Two power boards stand side by side in a sealed box without a fan, and their battery terminals have to be connected. One connection carries up to 70 A at about 40 V DC. Please design the conductor for one pole.

The terminals are tin-plated copper bridges with flat, level tops, 16 mm long over their rounded ends and 12 mm wide. Each has an M5 thread in its centre. The centres are 27 mm apart along the terminals' length. The boards are mounted separately, so that distance varies a little.

On one of the terminals, a battery cable's M5 ring lug is clamped on top of your part. The opposite pole's terminals lie parallel, 16 mm away from centre to centre, which leaves 4 mm between the two poles; don't reduce that gap. Each product has one connection for plus and one for minus, so the yearly need is 100,000.

Both terminal tops are level, so a flat bar is enough. I blank it from 2 mm copper with both holes pierced in the same stroke.

Its width is that of the terminals, 12 mm, because anything wider would eat into the 4 mm to the opposite pole. Between the holes the current density is 70 / (12 × 2) = 2.9 A/mm². Over 27 mm this makes about 0.1 W, which still air can take. Aluminium of the same size would lose about 1.6 times as much.

The bar is 43 mm long, 27 mm between the holes and 8 mm beyond each. It therefore covers both terminals from end to end and uses their whole contact face. The corners are rounded to 2 mm.

The holes are 5.5 mm for M5 screws. Together they take up 0.5 mm of error in the distance between the boards. I tin the bar, 5 µm thick, so that tin meets tin at the terminals and the contact faces do not oxidise like bare copper.

CAD program (build123d, mm):

```python
"""Bus link. From one power board's terminal to the other's, 70 A."""

from build123d import *

SIDES = (1, -1)  # right, left
BOARD_HOLE = 3.2
TERMINAL_W = 12
TERMINAL_L = 16
TERMINAL_XS = (-35.5, -8.5)
BUS_LINK_T = 2
CLEARANCE = {3: 3.4, 4: 4.5, 5: 5.5}


def plate(size, thickness, r=1, holes=(), d=BOARD_HOLE):
    with BuildPart() as sheet:
        with BuildSketch():
            RectangleRounded(*size, r)
            if holes:
                with Locations(*holes):
                    Circle(d / 2, mode=Mode.SUBTRACT)
        extrude(amount=thickness)
    return sheet.part


pitch = TERMINAL_XS[1] - TERMINAL_XS[0]

result = plate((pitch + TERMINAL_L, TERMINAL_W), BUS_LINK_T, 2, [(s * pitch / 2, 0) for s in SIDES], CLEARANCE[5])
```
